- Covers the front half of a round robot base, 500 mm across, from 31 mm above the floor to the floor of a lidar slot at 210 mm, which it also forms. White, wiped daily, knocked by chairs.
- Datum: base centre, floor.
- Two steel plates of radius 243 mm, at heights 70–74 and 183–187 mm. For the docking board, the upper one is cut back to 226 mm ahead, over 56 mm either side.
- Four headed studs, 5.5 mm, reach 4 mm below the lower plate at radius 231 mm, 22° and 58° either side of ahead.
- Two M4 spacers end 232 mm either side, 65 mm ahead, 139 mm up.
- Lidar: 72 mm across, centred 177 mm ahead.
- Rear wall of the slot, a separate shell: its face is 135 mm ahead in the middle and runs back to 26 mm ahead, 232 mm either side. The slot's floor reaches under it.
- Docking board 230 mm ahead: screws 40 mm either side, 172 mm up; three receivers 27 mm apart at 192 mm, behind a flat 72 × 18 mm window; an emitter at 156 mm.
- Must come off forward, without visible screws.
- 2,400 a year.

It must slide off forward, so I let the mould open the same way; then every tab, rib and boss can be moulded in. ABS with a 3 mm wall, painted white, suits the size and the daily wiping.

Four tabs with slots open to the rear slide in between the studs' heads and the plate. Two bosses take M4 inserts for the spacers, which are screwed from behind, so nothing shows. The slot's floor has a notch open to the rear, with 4.5 mm round the lidar.

A bare 3 mm shell could flex into the lidar when a chair hits it. Six upright ribs, 1.6 mm thick, stop 0.3 mm short of both plates' edges, so a knock soon lands on steel. They run up to 208.3 mm, into the slot's floor. That floor rises to the rear by its draft, and its underside is at 207.8 mm over the outermost two: ended at 207.5 mm, they would leave a slit of 0.2–0.3 mm, which needs a sliver of mould steel that soon breaks.

A flat window does not fit a round wall. I cut a scallop into the upper front edge, which makes a flat, slightly leaning face there, with three 10 mm holes. The docking board screws to two bosses and comes off with the skirt.

CAD program (FreeCAD, mm):

```python
"""Front skirt."""

import math
import FreeCAD as App
import Part
from FreeCAD import Vector

WALL = 3
SEAM = 0.6  # gap between two shells
DRAFT = 0.6
BOSS_D, PILOT_D = 6.4, 2.3  # for tapping screws 2.9
BASE_R = 250
SKIRT_Z = 31
LEDGE_Z = 210
CEILING_Z = 255
BAND_Z = 305
SLOT_WALL = [(18, -135), (232, -26), (252, -11)]  # plan of the wall behind the lidar, left half
SLOT_SCREW_Z = 231
SCALLOP = [(-252, 175), (-246.5, 181), (-239.5, 214)]  # y, z
DOCK_EYE_D, DOCK_EYE_PITCH, DOCK_EYE_Z = 10, 27, 192
PINHOLE_D, PINHOLE_Z = 3.5, 156
TAB_R, TAB_W, TAB_SEAT = 231, 18, 6  # screw tabs inside the shells
SKIRT_TAB_ANGLES = (22, 58)
STUD_D = 5.5
STUD_L = 4
FRONT_SCREW_AT = (232, -23)
SKIRT_INSERT_D = 5
RIB_X, RIB_T, RIB_Z, RIB_PLAY = (71, 125, 172), 1.6, 62, 0.3  # ribs by which the skirts bear on both decks
LIDAR_GAP = 4.5
PLATE_R = 243
BOTTOM_Z = 70
DECK_Z = 183
DECK_T = 4
DECK_TOP = DECK_Z + DECK_T
BRACKET_T = 2
BRACKET_HOLE = SLOT_SCREW_Z - DECK_TOP
DOCK_Y = 230
DOCK_EYE_RISE = 20
DOCK_SCREW_X = 40
BOARD_T = 1.6
LIDAR_Y = -177
LIDAR_D = 72
SHELL_STANDOFF = (4, 7, 40, 8, 8)
SIDES = (1, -1)  # left, right
AHEAD = Vector(0, -1, 0)
INSIDE = Part.makeCylinder(BASE_R - WALL + 0.5, BAND_Z)  # room for inner features, which end within the wall


def tan(degrees):
    return math.tan(math.radians(degrees))


def around(radius, angle):
    """x and y at an angle from straight ahead, toward the left."""
    return radius * math.sin(math.radians(angle)), -radius * math.cos(math.radians(angle))


def both(points):
    """Points of the left side, and their mirror images."""
    return [(side * x, *rest) for side in SIDES for x, *rest in points]


def across(points):
    """A line of points on the left side, continued from its mirror image."""
    return [(-x, y) for x, y in reversed(points) if x] + list(points)


def tab_points(angles):
    """Screw places round the front half of the base."""
    return both([around(TAB_R, angle) for angle in angles])


def pin(place, d, length, draft=DRAFT):
    """A drafted pin or boss that runs ahead from a place; it has the diameter d there and widens from it."""
    return Part.makeCone(d / 2, d / 2 + length * tan(draft), length, place, AHEAD)


def prism(points, way):
    """A polygon, extruded along a way."""
    return Part.Face(Part.makePolygon([*points, points[0]])).extrude(way)


def side_prism(points, half_width):
    """A polygon of y and z, extruded to both sides."""
    return prism([Vector(-half_width, y, z) for y, z in points], Vector(2 * half_width, 0, 0))


def slot_floor(y):
    """Height of the floor of the lidar slot, which opens to the front by the draft."""
    return LEDGE_Z + (y + BASE_R) * tan(DRAFT)


def behind_slot(inset):
    """All that lies behind the face of the slot wall, from an inset on."""
    line = [(x, y + inset * 1.12) for x, y in across(SLOT_WALL)]
    outline = [*line, (line[-1][0], 20), (line[0][0], 20)]
    return prism([Vector(x, y, LEDGE_Z - 10) for x, y in outline], Vector(0, 0, CEILING_Z - LEDGE_Z + 20))


def screw_tab(x, y, z):
    """A level tab on the inside of a shell, slotted so that the shell slides off its stud."""
    back, front = 2 * TAB_SEAT, 60
    narrow, wide = -back * tan(DRAFT), front * tan(DRAFT)
    w, t = TAB_W / 2, WALL / 2
    tab = Part.makeWedge(
        -w - wide, -front, -t - wide, -t - narrow, -w - narrow,
        w + wide, back, t + wide, t + narrow, w + narrow,
    ).translated(Vector(x, y - TAB_SEAT, z + WALL / 2))
    r = (STUD_D + 0.7) / 2
    left, right = Vector(x + r, y, z), Vector(x - r, y, z)
    end = Part.Arc(left, Vector(x, y - r, z), right).toShape()
    sides = Part.makePolygon([right, Vector(x - r, y + 20, z), Vector(x + r, y + 20, z), left])
    slot = Part.Face(Part.Wire([end, *sides.Edges])).extrude(Vector(0, 0, WALL))
    return tab.cut(slot).common(INSIDE)


def scallop_line(inset):
    return [(y + inset * 1.05, z - inset * 0.4) for y, z in SCALLOP]


def skirt_body(inset):
    """The front skirt as a solid, less an inset; with an inset it runs past the open sides."""
    scallop = scallop_line(inset)
    low, front, back = SKIRT_Z - inset, -BASE_R - 5, inset - SEAM / 2
    profile = [(front, low), (back, low), (back, slot_floor(back) - inset), (front, slot_floor(front) - inset)]
    body = Part.makeCylinder(BASE_R - inset, CEILING_Z).common(side_prism(profile, BASE_R + 5))
    return body.cut(side_prism([*scallop, (front, scallop[-1][1]), (front, scallop[0][1])], 100))


def lidar_notch(gap):
    radius = LIDAR_D / 2 + gap
    low = LEDGE_Z - 8
    outline = [(-radius, 0), (radius, 0), (radius + 2, 100), (-radius - 2, 100)]
    notch = Part.makeCylinder(radius, 16, Vector(0, LIDAR_Y, low))
    return notch.fuse(prism([Vector(x, LIDAR_Y + y, low) for x, y in outline], Vector(0, 0, 16)))


def dock_bosses():
    """A docking board is screwed to its skirt, and comes off with it."""
    places = [Vector(side * DOCK_SCREW_X, -DOCK_Y - BOARD_T, DOCK_EYE_Z - DOCK_EYE_RISE) for side in SIDES]
    return [pin(place, BOSS_D, 20).common(INSIDE).cut(pin(place, PILOT_D, 11, -DRAFT)) for place in places]


def dock_eyes():
    """Three holes for the receivers and a pinhole for the emitter."""
    length = BASE_R - DOCK_Y + 1
    eyes = [
        Part.makeCylinder(DOCK_EYE_D / 2, length, Vector(x, -DOCK_Y, DOCK_EYE_Z), AHEAD)
        for x in (-DOCK_EYE_PITCH, 0, DOCK_EYE_PITCH)
    ]
    return [*eyes, Part.makeCylinder(PINHOLE_D / 2, length, Vector(0, -DOCK_Y, PINHOLE_Z), AHEAD)]


def upright_rectangle(x, y, z, width, height):
    """A rectangle round a point, square to y."""
    w, h = width / 2, height / 2
    corners = [(-w, -h), (w, -h), (w, h), (-w, h), (-w, -h)]
    return Part.makePolygon([Vector(x + dx, y, z + dz) for dx, dz in corners])


def bumper_ribs():
    """They stiffen the skirt, and lead a knock into the edges of the bottom plate and the lidar deck."""
    high = LEDGE_Z - WALL + 1.3  # into the slot's floor, which rises to the rear by its draft
    middle, height = (RIB_Z + high) / 2, high - RIB_Z
    growth = 2 * 12 * tan(DRAFT)
    ribs = []
    for x in RIB_X:
        edge = math.sqrt(PLATE_R**2 - (x - RIB_T / 2) ** 2) + RIB_PLAY
        for side in SIDES:
            root = upright_rectangle(side * x, -edge, middle, RIB_T, height)
            end = upright_rectangle(side * x, -edge - 12, middle, RIB_T + growth, height + growth)
            ribs.append(Part.makeLoft([root, end], True, True).common(INSIDE))
    return ribs


SKIRT_SCREW_Z = DECK_Z - BRACKET_HOLE
SKIRT_BOSSES = [Vector(x, y - BRACKET_T - SHELL_STANDOFF[2], SKIRT_SCREW_Z) for x, y in both([FRONT_SCREW_AT])]


def skirt_bosses():
    """Each holds an insert, and a standoff that reaches back to a bracket."""
    bosses = [pin(place, SKIRT_INSERT_D + 3.6, 40).common(INSIDE) for place in SKIRT_BOSSES]
    return [boss.cut(pin(place, SKIRT_INSERT_D, 40, -DRAFT)) for boss, place in zip(bosses, SKIRT_BOSSES)]


skirt = skirt_body(0).cut(skirt_body(WALL))
skirt = skirt.cut(behind_slot(WALL + 2).common(Part.makeCylinder(BASE_R - WALL - 1, BAND_Z)))
skirt = skirt.cut(lidar_notch(LIDAR_GAP))
for eye in dock_eyes():
    skirt = skirt.cut(eye)
tabs = [screw_tab(x, y, BOTTOM_Z - STUD_L) for x, y in tab_points(SKIRT_TAB_ANGLES)]
skirt = skirt.multiFuse([*dock_bosses(), *bumper_ribs(), *skirt_bosses(), *tabs])

result = skirt.removeSplitter()
Part.show(result)
```
